A whip antenna on a spring needs a solid foot at the rear corner of a robot's deck. Use the antenna's axis and the deck's top as datum; y points to the rear.

The spring has an M16 stud 14 mm long, a 46 mm round base and a lead down its middle. The lead enters the hull through a grommet whose rim is 13 mm across and stands 2 mm proud.

The deck is 4 mm sheet on a 1 mm gasket. It has M4 clearance holes at (−11, −18) and (21, −18), reachable from below before the deck is fitted. Two more at (±18, 20) lie over blind M4 threads, 9.5 mm deep, in the hull's tail plate.

The antenna rises 514 mm above the foot, and branches may pull its tip with 50 N. Rain and mud. 60 a year.

Pulled at its tip, the antenna puts about 50 × 0.576 = 29 N m on the deck. Thin sheet alone would flex, so the foot is also tied to the tail plate.

It is a block of 6061-T6, 58 mm square and 62 mm high, milled and black anodised. Two M4 threads in its underside take screws from below. The rear pair pass right through it, the deck and the gasket. Their heads are sunk 35 mm, so M4 × 40 screws reach 8 mm into the tail without touching the bottom of its threads. With 47 mm from the front screws to the rear edge, each of them sees about 310 N.

The top has an M16 thread 18 mm deep for the stud. A 14 mm hole continues down for the lead and clears the grommet's rim.

CAD program (OpenSCAD, mm):

```openscad
// Antenna foot.

$fn = 96;

TAIL_SCREW_Y = 396;
LEAD_D = 14;
ANTENNA = [-120, 376];
FOOT_W = 58;
FOOT_H = 62;
FOOT_R = 5;
FOOT_CHAMFER = 2;
FOOT_SCREWS = [for (x = [-11, 21]) [x, -18]];  // from under the deck
FOOT_BOLTS = [for (x = [-18, 18]) [x, TAIL_SCREW_Y - ANTENNA[1]]];  // through it into the tail
FOOT_BOLT_SUNK = 35;

// M4
THREAD = 4;
PITCH = 0.7;
CLEARANCE = 4.5;
CAP_HEAD = 7;  // ISO 4762

eps = 0.01;

// Holes down from the top of the foot.
module top_holes(places, d, depth) {
    for (p = places)
        translate([p[0], p[1], FOOT_H - depth])
            cylinder(d = d, h = depth + eps);
}

// Holes up from the underside of the foot.
module under_holes(places, d, depth) {
    for (p = places)
        translate([p[0], p[1], -eps])
            cylinder(d = d, h = depth + eps);
}

// Blind threads, with the tap drill's hole below them.
module tapped(places, depth) {
    under_holes(places, THREAD, depth);
    under_holes(places, THREAD - PITCH, depth + 2 * PITCH);
}

// Clearance holes for screws, counterbored.
module passages(places, depth, sunk) {
    top_holes(places, CLEARANCE, depth);
    top_holes(places, CAP_HEAD + 0.5, sunk);
}

// Block with rounded corners and a chamfered top edge.
module block() {
    c = FOOT_W / 2 - FOOT_R;
    hull()
        for (x = [-c, c], y = [-c, c])
            translate([x, y, 0]) {
                cylinder(r = FOOT_R, h = FOOT_H - FOOT_CHAMFER);
                translate([0, 0, FOOT_H - FOOT_CHAMFER])
                    cylinder(r1 = FOOT_R, r2 = FOOT_R - FOOT_CHAMFER, h = FOOT_CHAMFER);
            }
}

difference() {
    block();
    top_holes([[0, 0]], 16, 18);
    top_holes([[0, 0]], LEAD_D, FOOT_H + eps);
    tapped(FOOT_SCREWS, 10);
    passages(FOOT_BOLTS, FOOT_H + eps, FOOT_BOLT_SUNK);
}
```
